An underwater thruster's motor housing needs a front closure that carries the shaft's front bearing and seals. Distances count forward from the housing's front face.

- The housing is 48 mm across. Its bore is 42.00 mm, 15 mm deep, and 43 mm for its first 5.7 mm. Three 3.4 mm holes, 120° apart, lie 3.5 mm behind the face.
- The shaft is 8 mm. A 608 bearing (22 x 7) has its rear face at −1 mm, with a wave spring ahead of it, 1.6 mm high when pressed.
- Two shaft seals, 8 x 22 x 7, keep the water out and must be replaceable from the front.
- The propeller's nozzle sits on a face at +12 mm, centred by a 28.3 mm bore and held by four M3 screws on a 38 mm circle. The propeller starts at +28 mm.
- Thrust is 43 N, 35 N in reverse.
- Fresh water to 100 m, proved at 15 bar. 30 a year.

Everything here is concentric about the shaft, so it is turned from 6061-T6 and hard anodised, with the 22.02 mm bearing seat masked.

The seals enter from the nose and stop against a web 1.9 mm thick. At 15 bar the water presses the pair with 1.5 x 330 mm² = 495 N, only about 4 MPa of shear in that web. The spring and bearing sit on its other side. The seal bore is turned to 22.06 mm and comes to 22.02 mm coated.

The nose is 28 mm across, which leaves 3 mm of wall round the seals and centres the nozzle. Behind it a 48 mm shoulder takes the four M3 threads, blind, so they can't leak.

The 14 mm spigot is turned to 41.90 mm and has one O-ring groove. Its wider collar fills the housing's mouth and holds the three radial M3 threads, outside the O-ring.

The model, in CadQuery:

```python
"""Thruster head. z runs forward along the shaft; the housing's front face lies at z = -62."""

import math
import cadquery as cq

PITCH = {2: 0.4, 3: 0.5, 4: 0.7, 5: 0.8, 6: 1, 10: 1.5}
HARD_ANODISE = 0.04
CAN_D = 48
NOSE_Z = -38
SHOULDER_Z = -50
CAN_Z = (-160, -62)
NOSE_D = 28
HUB_SCREW_R = 19
SEAT_D, SPIGOT_L, SPIGOT_PLAY, RADIAL_SCREW, GROOVE_AT, GROOVE_W, GROOVE_DEEP = 42, 14, 0.06, 3.5, 8, 2.7, 1.6  # seat and play as coated
MOUTH = (0.5, 5.7, 1.5)  # rise, length and ramp of a housing's wide mouth
BEARING_SEAT_D = 22.02  # 22 H7
BEARING_W = 7
FRONT_BEARING_Z = -63
SEAL_Z = -52.5
WAVE_T = 1.6


def polar(radius, angle, z=0.0):
    return (radius * math.cos(math.radians(angle)), radius * math.sin(math.radians(angle)), z)


def tapped(body, plane, points, size, depth):
    """Tapped hole; a blind one is drilled three pitches deeper."""
    step = PITCH[size]
    return (
        body.copyWorkplane(cq.Workplane(plane))
        .pushPoints(points)
        .cboreHole(round(size - step, 1), size, depth, depth + 3 * step)
    )


def collar_d(seat_d, step=MOUTH):
    return seat_d + 2 * step[0] - 0.2


def plug_collar(seat_d, plug_d, z, way, step=MOUTH):
    """The step on a plug that fills that mouth and takes the screws."""
    r, length = collar_d(seat_d, step) / 2, step[1]
    return [(r, z), (r, z + way * (length - 0.5)), (plug_d / 2, z + way * (length + 0.5))]


SPIGOT_D, GROOVE_D = SEAT_D - SPIGOT_PLAY - HARD_ANODISE, SEAT_D - 2 * GROOVE_DEEP - HARD_ANODISE
SEAL_SEAT_D = BEARING_SEAT_D + HARD_ANODISE
HUB_SCREWS = [polar(HUB_SCREW_R, a)[:2] for a in range(0, 360, 90)]

can, nose, spigot, seat, end = CAN_D / 2, NOSE_D / 2, SPIGOT_D / 2, BEARING_SEAT_D / 2, CAN_Z[1] - SPIGOT_L
shoulder = FRONT_BEARING_Z + BEARING_W + WAVE_T
outline = [
    (seat + 0.4, NOSE_Z), (nose - 0.5, NOSE_Z), (nose, NOSE_Z - 0.5), (nose, SHOULDER_Z),
    (can - 0.5, SHOULDER_Z), (can, SHOULDER_Z - 0.5), (can, CAN_Z[1]),
    *plug_collar(SEAT_D, SPIGOT_D, CAN_Z[1], -1),
    (spigot, end + 1.5), (spigot - 0.5, end), (seat + 1, end), (seat + 0.5, end + 0.5),
    (seat + 0.5, FRONT_BEARING_Z - 1), (seat, FRONT_BEARING_Z - 0.5),
    (seat, shoulder), (seat - 2, shoulder), (seat - 2, SEAL_Z),
    (SEAL_SEAT_D / 2, SEAL_Z), (SEAL_SEAT_D / 2, NOSE_Z - 1.2),
]
head = cq.Workplane("XZ").polyline(outline).close().revolve(360, (0, 0, 0), (0, 1, 0))

groove = (
    cq.Workplane("XY", origin=(0, 0, CAN_Z[1] - GROOVE_AT - GROOVE_W))
    .circle(GROOVE_D / 2 + 5)
    .circle(GROOVE_D / 2)
    .extrude(GROOVE_W)
)
head = head.cut(groove)

head = tapped(head, cq.Plane.named("XY", (0, 0, SHOULDER_Z)), HUB_SCREWS, 3, 7.5)
for a in (60, 180, 300):
    mouth = cq.Plane(polar(collar_d(SEAT_D) / 2, a, CAN_Z[1] - RADIAL_SCREW), (0, 0, 1), polar(1, a))
    head = tapped(head, mouth, [(0, 0)], 3, 6.5)

result = head
```
